In a small underwater thruster, two rubber lip seals (6 × 16 × 5 mm) sit one behind the other in a 16 mm bore, on a 6 mm shaft that turns at 4,400 rpm. They stand 3 mm apart, and your part fills that gap.

Water at 1.0 MPa presses on the outer seal, whose lip must not be pushed inward along the shaft. The inner seal's case can take this load only outside 13.5 mm diameter, since its front is an open cup. Both lips need grease from the space between them.

The part must drop into the bore by hand, never touch the shaft, and survive sea water if the outer seal leaks. We fit 72 a year.

The ring has two jobs in 3 mm of length, so each gets half. The first 1.5 mm is a disc with a 7 mm bore. It backs the outer seal to within 0.5 mm of the shaft without touching it. The other 1.5 mm opens to 13 mm and holds grease against the inner seal.

What remains there is a rim that stands on the inner seal's case. Depth loads the outer seal with 1.0 × π/4 × (16² − 6²) = 173 N. Between 13.5 mm and the rim's chamfer at 15.25 mm there are 39.5 mm² to carry it: 4.4 MPa.

The outside is 15.85 mm, which drops into the 16 mm bore. The chamfer on the rim leads it in. It is turned, drilled and parted off from 6061-T6 bar, then anodised against sea water.

The model, in CadQuery:

```python
"""Seal spacer. It backs the outer seal, and stands on the inner one's case."""

import cadquery as cq

SEAL_D = 16
SEAL_STOP_D = 7
SEAL_STOP_W = 1.5
SEAL_GAP, GREASE_D = 3, 13  # the spacer between them, and its room for grease

SPACER_D = SEAL_D - 0.15

result = (
    cq.Workplane("XY")
    .circle(SPACER_D / 2)
    .extrude(SEAL_GAP)
    .faces(">Z")
    .chamfer(0.3)
    .cut(cq.Workplane("XY").circle(SEAL_STOP_D / 2).extrude(SEAL_GAP))
    .cut(cq.Workplane("XY", origin=(0, 0, SEAL_STOP_W)).circle(GREASE_D / 2).extrude(SEAL_GAP - SEAL_STOP_W))
)
```
